Background: this nut turns the rotation of a fine screw into the steady travel of a measuring carriage, without passing on the screw's wobble. Origin: screw axis, with z up and y along the screw, mm.

- Screw: M4 x 0.5, stainless steel, up to 120 rpm in both directions.
- The carriage is pushed through a hardened rod, 2 in diameter, that lies across the screw at z = 4.4. It starts at x = -3.5 and runs on towards +x.
- Lost motion between nut and rod under 0.1.
- The nut may shift sideways and up or down by 0.1 against the rod, but must not turn with the screw.
- Room: 5 to each side of the axis, and 3.4 ahead of and behind the rod's centre.
- Thrust 3 N in use, 25 N in a jam.
- Yearly need: 2,000.

If the nut were fixed to the carriage, every wobble of the screw would reach the measurement. So it only embraces the rod with an open fork.

The fork's slot is 2.05 mm wide, which leaves 0.05 mm of lost motion on the 2 mm rod. Along the rod the nut slides freely. Its floor lies 0.2 mm under the rod, so the nut can also rise and fall. The same floor keeps it from turning: after about 3° its edge meets the rod.

The block is 7 mm wide and 6 long, with 12 turns of thread. The rod pushes 4.4 mm above the screw's axis, and that length of thread resists the tilt. Each prong is almost 2 mm thick, ample for 25 N.

Brass C360 runs well on stainless steel and mills easily. Block, slot and threaded hole are all plain cuts.

CAD program (build123d, mm):

```python
"""Feed nut."""

from build123d import *

FEED_D = 4
NUT_W, NUT_L, NUT_TOP, FORK_W, FORK_Z = 7, 6, 6, 2.05, 3.2
STAND = (Align.CENTER, Align.CENTER, Align.MIN)


def block(x0, x1, y0, y1, z0, z1, mode=Mode.ADD):
    with Locations(((x0 + x1) / 2, (y0 + y1) / 2, (z0 + z1) / 2)):
        Box(abs(x1 - x0), abs(y1 - y0), abs(z1 - z0), mode=mode)


def holes(d, depth, places, way=(0, 0, -1)):
    with Locations(*[Plane(place, z_dir=way) for place in places]):
        Cylinder(d / 2, depth, align=STAND, mode=Mode.SUBTRACT)


with BuildPart() as nut:
    block(-NUT_W / 2, NUT_W / 2, -NUT_L / 2, NUT_L / 2, -NUT_W / 2, NUT_TOP)
    block(-NUT_W, NUT_W, -FORK_W / 2, FORK_W / 2, FORK_Z, NUT_TOP, Mode.SUBTRACT)
    holes(FEED_D, NUT_L, [(0, NUT_L / 2, 0)], (0, -1, 0))

result = nut.part
```
